One side of a surgical arm's link is an open tub in which a steel belt runs. It needs a cover that keeps fingers and drapes off the belt. x runs from the first pivot to the second, and z from the link's rim into the tub.
- The pivots are 320 mm apart. At each, a pulley 46 mm in diameter comes out of the tub through the cover's plane.
- The rim is bounded by arcs: 32 mm radius about (0, 0), 42 mm about (105, 88), 28 mm about (320, 0), and a hollow of 62 mm about (145, -22), joined by tangents.
- M3 threads lie at (42, 37), (84, 72), (198, 64) and (268, 25).
- The neighbouring links sweep past at z = -4 mm (the one at the first pivot) and z = -3 mm (the one at the second). Their round ends, 35 mm and 28 mm in radius, always lie over the pulleys.
- It comes off with both pivots assembled.
- 80 a year; wiped with disinfectant.

Only 3 mm is free before the nearest link sweeps past, so the cover is a flat plate 2.5 mm thick, which leaves 0.5 mm. Four countersunk M3 screws lie flush in it; their heads need about 1.7 mm of that depth.

The pulleys stand through the cover's plane, so closed holes would trap it until the pivots were taken apart. I leave it open round each pulley instead, with a 24 mm inner corner, 1 mm off the pulley. Both openings run out to the same side, and with the screws out the cover slides off sideways. The price is that the belt is bare where it wraps the pulleys. Only the round ends of the neighbouring links lie over it there. They leave slots of 4 mm and 3 mm, too narrow for a finger, but a fold of drape can still get in. So the cover as drawn misses the need to keep drapes off the belt. To mend that, the link's rim must rise to 0.5 mm from the neighbouring links wherever the cover leaves it bare: by 3.5 mm at the first pivot and 2.5 mm at the second. The cover must also be 3.5 mm thick within 35 mm of the first pivot, where 1.5 mm is free over it now. It still slides off, as it moves away from the raised rim. A trial with the drape must then show that 0.5 mm keeps a fold out.

Its edge lies 0.5 mm inside the link's rim, so that it never stands proud. I print it in nylon powder, which needs no tool for this outline and gives the countersinks at once, and then paint it.

The model, in CadQuery:

```python
"""Belt cover."""

import math
import cadquery as cq

PRINT_WALL = 2.5
MAIN_LONG = 320
MAIN_Z = (8, 47)
MAIN_SHAPE = ((0, 0, 32), (145, -22, -62), (MAIN_LONG, 0, 28), (105, 88, 42))
BOSS_D = 46
CLEAR = {2: 2.4, 3: 3.4, 4: 4.5, 5: 5.5, 6: 6.6, 8: 9, 10: 11, 12: 13.5, 16: 17.5}
MAIN_LID_SCREWS = [(42, 37), (84, 72), (198, 64), (268, 25)]


def wrap(circles, z):
    """The outline of a taut band round circles (x, y, r), taken anticlockwise. A negative radius makes a hollow curve."""
    touch = lambda c, heading: (c[0] + c[2] * math.sin(heading), c[1] - c[2] * math.cos(heading))
    pairs = list(zip(circles, circles[1:] + circles[:1]))
    headings = [math.atan2(b[1] - a[1], b[0] - a[0]) + math.asin((a[2] - b[2]) / math.dist(a[:2], b[:2])) for a, b in pairs]
    outline = cq.Workplane("XY", origin=(0, 0, z)).moveTo(*touch(circles[0], headings[-1]))
    for (a, b), before, heading in zip(pairs, headings[-1:] + headings, headings):
        sweep = (heading - before) % math.tau - math.tau * (a[2] < 0)
        outline = outline.threePointArc(touch(a, before + sweep / 2), touch(a, heading)).lineTo(*touch(b, heading))
    return outline.close()


def inset(circles, by):
    return [(x, y, r - by) for x, y, r in circles]


def make_belt_cover():
    """It is open round the pulleys, and slides off sideways. The link's rim is at z = 8 here, and the cover's outer face, with the countersinks, at z = 5.5."""
    z0, r = MAIN_Z[0] - PRINT_WALL, BOSS_D / 2 + 1

    ends = cq.Workplane("XY", origin=(0, -80, z0)).box(MAIN_LONG, 230, PRINT_WALL, centered=False)
    pulleys = (
        cq.Workplane("XY", origin=(0, 0, z0))
        .pushPoints([((r - 80) / 2, (r - 80) / 2), (MAIN_LONG + (80 - r) / 2, (r - 80) / 2)])
        .rect(80 + r, 80 + r)
        .extrude(PRINT_WALL)
        .edges("|Z")
        .fillet(r)
    )
    cover = wrap(inset(MAIN_SHAPE, 0.5), z0).extrude(PRINT_WALL).intersect(ends).cut(pulleys)

    # For ISO 10642 screws. The outer face looks down, so its y axis is reversed.
    outer = cq.Plane(origin=(0, 0, z0), xDir=(1, 0, 0), normal=(0, 0, -1))
    return (
        cover.copyWorkplane(cq.Workplane(outer))
        .pushPoints([(x, -y) for x, y in MAIN_LID_SCREWS])
        .cskHole(CLEAR[3], 2.24 * 3, 90)
    )


result = make_belt_cover()
```
